Three servos steer a helicopter's rotor through a plate that tilts but doesn't turn. That plate is your part.

Use the centre of its bearing as datum. The bearing is thin, 52 mm outside, 48 mm clear inside its outer ring's edge, and 7 mm wide. It must be held both ways, as the servos push and pull.

Three link balls lie in the datum's plane, 62 mm from the axis, at 60° left and right of forward and straight behind. Each stands 5.5 mm off its seat, pointing outward, on an M3 screw. A guide pin with an M4 thread points straight forward, its shoulder 42 mm from the axis; it stops the plate from turning.

A stalled servo puts up to 140 N on its ball, along the mast. Dust and pesticide mist reach it. Yearly need: 200.

The arms lie in one plane around a precise bore, so I mill the ring from 7075 plate and anodise it.

The bearing drops into a 51.99 mm seat from above, onto a lip 1.5 mm thick. Three M3 screws with large washers reach over its outer ring and hold it down. They sit where the arms join, so the 4 mm wall around the bearing isn't cut elsewhere.

The arms are 9 mm wide and 10 mm deep. Three end 56.5 mm out, which puts the ball centres at 62 mm; the fourth ends at 42 mm for the guide pin. All are threaded from their ends.

Near the ring the top is milled 1.5 mm lower for the washers, which leaves 8.5 mm. There a stalled servo gives 140 N × 32 mm / 108 mm³ = 41 MPa. Fillets of 5.5 mm spread it into the ring.

The model, in build123d:

```python
"""Standing ring."""

import math
from collections import namedtuple
from build123d import *

SWASH_R = 62
BALL_STAND = 5.5
X = Vector(1, 0, 0)
Z = Vector(0, 0, 1)
PITCHES = {2.5: 0.45, 3: 0.5, 4: 0.7, 5: 0.8, 6: 1, 8: 1.25, 10: 1.5, 36: 2}
LEAD_IN = 0.4  # chamfer at the mouth of each seat
TIGHT = 0.01  # a bearing's housing is bored M7, so much under its outer ring
Bore = namedtuple("Bore", "kind at along d depth through")


def put(at, z=Z, x=None):
    """A place whose z and x axes point the given ways."""
    return Location(Plane(origin=at, x_dir=x, z_dir=z))


def polar(r, angle, z=0):
    return Vector(r * math.cos(math.radians(angle)), r * math.sin(math.radians(angle)), z)


def tapped(at, along, d, depth, through=False):
    return Bore("tap", Vector(at), Vector(along), d, depth, through)


def recess(at, along, d, depth):
    return Bore("recess", Vector(at), Vector(along), d, depth, False)


def seat(at, along, d, depth, through=False):
    return Bore("seat", Vector(at), Vector(along), d, depth, through)


def sink(bores):
    """Cuts a table of holes into the piece being built; a blind thread is drilled three pitches deeper."""
    cutters = []
    for b in bores:
        r, mouth = b.d / 2, (b.d / 2 if b.through and b.kind != "seat" else 0.01)
        edge = [(r, -min(mouth, 0.5)), (r, b.depth), (0, b.depth)]
        if b.kind == "seat":
            edge[:1] = [(r + LEAD_IN + mouth, -mouth), (r, LEAD_IN)]
        if b.kind == "tap" and not b.through:
            core, deep = round(b.d - PITCHES[b.d] + 0.01, 1) / 2, b.depth + 3 * PITCHES[b.d]
            edge[2:] = [(core, b.depth), (core, deep), (0, deep + 0.6 * core)]
        if b.kind == "ream" and not b.through:
            edge[2:] = [(0, b.depth + 0.6 * r)]
        section = Face(Wire.make_polygon([(u, 0, v) for u, v in [(0, edge[0][1]), *edge]]))
        cutters.append(put(b.at, b.along) * Solid.revolve(section, 360, Axis.Z))
    if cutters:
        add(cutters, mode=Mode.SUBTRACT)


def inside_corners(sketch):
    """The sharp inside corners of a sketch's outline."""
    face, found = sketch.faces()[0], []
    for corner in sketch.vertices():
        away = [(e.position_at(abs(end - 0.001)) - Vector(corner)).normalized() for e in face.outer_wire().edges() for end in (0, 1) if (e.position_at(end) - Vector(corner)).length < 0.001]
        between = away[0] + away[1]
        if between.length > 0.2 and not face.is_inside(Vector(corner) + between.normalized() * 0.2):
            found.append(corner)
    return found


SWASH_INPUTS = (-60, 60, 180)
KEEPERS = [polar(29.3, a, 3.5) for a in SWASH_INPUTS]  # washers that reach over the outer ring
STANDING_RING_HOLES = [recess((0, 0, 5), -Z, 70, 1.5), seat((0, 0, 3.5), -Z, 52 - TIGHT, 7), recess((0, 0, 5), -Z, 48, 10),  # bearing 6808
                       *[tapped(at, -Z, 3, 8.5, True) for at in KEEPERS],
                       *[tapped(polar(SWASH_R - BALL_STAND, a), polar(-1, a), 3, 9) for a in SWASH_INPUTS], tapped((42, 0, 0), -X, 4, 8.5)]

with BuildPart() as piece:
    with BuildSketch() as plan:
        Circle(30)
        for a, reach in [*[(a, SWASH_R - BALL_STAND) for a in SWASH_INPUTS], (0, 42)]:
            with Locations(Rot(0, 0, a) * Pos(reach / 2, 0)):
                RectangleRounded(reach, 9, 1)
        fillet(inside_corners(plan), 5.5)
    extrude(amount=5, both=True)
    sink(STANDING_RING_HOLES)

result = piece.part
```
